- The floor of a children's ramp, used either way up: one face with grips, the other as a slide. 3,000 a year, indoors.
- Datum: the deck's middle; x along the ramp, y across.
- Two side rails, 310 mm apart and 1,020 long, have full-length grooves 15.5 mm wide and 5 deep. Five 4 mm screws enter each edge at x = 0, ±220 and ±440, reaching 30 mm in.
- Six grips stand on the upper face at x = -340 to 340, every 136 mm, alternately at y = 85 and -85. Two 4 mm countersunk screws hold each from below, 12 mm either side of its centre in y.
- The ramp hangs on rungs at x = ±452.5, under the deck. Four 25 mm straps at y = ±100 go down through the deck, round the rung and up again. Their buckle plugs, 31 x 8 mm, must pass. A 3.5 x 14 screw at x = ±411.5 fixes each strap from above.
- Load: 500 N anywhere, with a factor of 1.5.

The rails carry the long span, so the deck only has to bridge 310 mm between them. In 15 mm plywood, a strip 100 mm wide under one foot sees 500 x 310 / 4 / 3,750 = 10 MPa.

The board is 1,014 x 320 mm: 5 mm into each groove, and 3 mm short of the rails at each end. Edge pilots are 2.8 mm, 31 deep.

Each strap gets two slots, at x = 392.5 and 489.5, one either side of the rung. They measure 46 x 15 mm, so a buckle half goes through. The outer slot leaves 10 mm to the deck's end.

The strap screws have blind 2.5 mm pilots, 12.5 deep, so no point comes through the slide face. On that face the grips' screw holes are countersunk.

A router cuts outline, slots and holes; a jig places the edge pilots. The end edges and the slots are rounded to 3 mm, for hands and webbing, and the board is lacquered.

The model, in CadQuery:

```python
"""Deck."""

import cadquery as cq

PANEL_T = 15
EDGE_R = 3  # on the end edges and the strap slots' rims
HOUSING = 5
SCREW_HEAD = 8
SCREW_HOLE, PILOT_D, PILOT_DEPTH = 4.5, 2.8, 31
RAMP_W = 310
DECK_L = 1014
NOTCH_SPAN = 905
DECK_PITCH = 220
HOLD_PITCH, HOLD_SIDE, HOLD_COUNT = 136, 85, 6
HOLD_SCREWS = [(0, -12), (0, 12)]
STRAP_Y = 100
STRAP_SLOTS, STRAP_FIX = (-60, 37), -41  # the deck's slots and the strap's screw, from the rung's axis toward the ramp's end
STRAP_SLOT_L, STRAP_SLOT_W = 46, 15  # the buckle's plug passes, and no finger sticks
STRAP_PILOT = 2.5
STRAP_PILOT_DEPTH = 12.5


def row(pitch, count, stagger=0):
    """Evenly spaced places along x, about the origin."""
    return [((k - (count - 1) / 2) * pitch, stagger * (-1) ** k) for k in range(count)]


DECK_SCREWS = row(DECK_PITCH, 5)
HOLDS = row(HOLD_PITCH, HOLD_COUNT, HOLD_SIDE)
UNDER_HOLDS = [(x + u, y + v) for x, y in HOLDS for u, v in HOLD_SCREWS]
DECK_SLOTS = [(end * (NOTCH_SPAN / 2 + x), side * STRAP_Y) for end in (-1, 1) for x in STRAP_SLOTS for side in (-1, 1)]
UNDER_STRAPS = [(end * (NOTCH_SPAN / 2 + STRAP_FIX), side * STRAP_Y) for end in (1, -1) for side in (-1, 1)]


def panel(length, clear, screws):
    """A cross panel about its middle: housed and screwed along two edges, rounded at its free ends."""
    width = clear + 2 * HOUSING
    board = cq.Workplane("XY").box(length, width, PANEL_T).edges("|Y").fillet(EDGE_R)
    for side in (-1, 1):
        pilots = (
            cq.Workplane("XZ", origin=(0, side * width / 2, 0))
            .pushPoints(screws)
            .circle(PILOT_D / 2)
            .extrude(PILOT_DEPTH, both=True)
        )
        board = board.cut(pilots)
    return board


slots = (
    cq.Workplane("XY")
    .pushPoints(DECK_SLOTS)
    .slot2D(STRAP_SLOT_L, STRAP_SLOT_W, 90)
    .extrude(PANEL_T, both=True)
)

# the slots' rims lie inside the board's outline
inside = (DECK_L / 2 - 2 * EDGE_R, RAMP_W / 2, PANEL_T)
rims = cq.selectors.BoxSelector(tuple(-c for c in inside), inside)

deck = panel(DECK_L, RAMP_W, DECK_SCREWS).cut(slots)
deck = deck.faces("|Z").edges(rims).fillet(EDGE_R)

# seen from below, y is reversed
underside = cq.Plane(origin=(0, 0, -PANEL_T / 2), xDir=(1, 0, 0), normal=(0, 0, -1))
deck = (
    deck.copyWorkplane(cq.Workplane(underside))
    .pushPoints([(x, -y) for x, y in UNDER_HOLDS])
    .cskHole(SCREW_HOLE, SCREW_HEAD, 90)
)

deck = (
    deck.copyWorkplane(cq.Workplane("XY", origin=(0, 0, PANEL_T / 2)))
    .pushPoints(UNDER_STRAPS)
    .hole(STRAP_PILOT, STRAP_PILOT_DEPTH)
)

result = deck
```
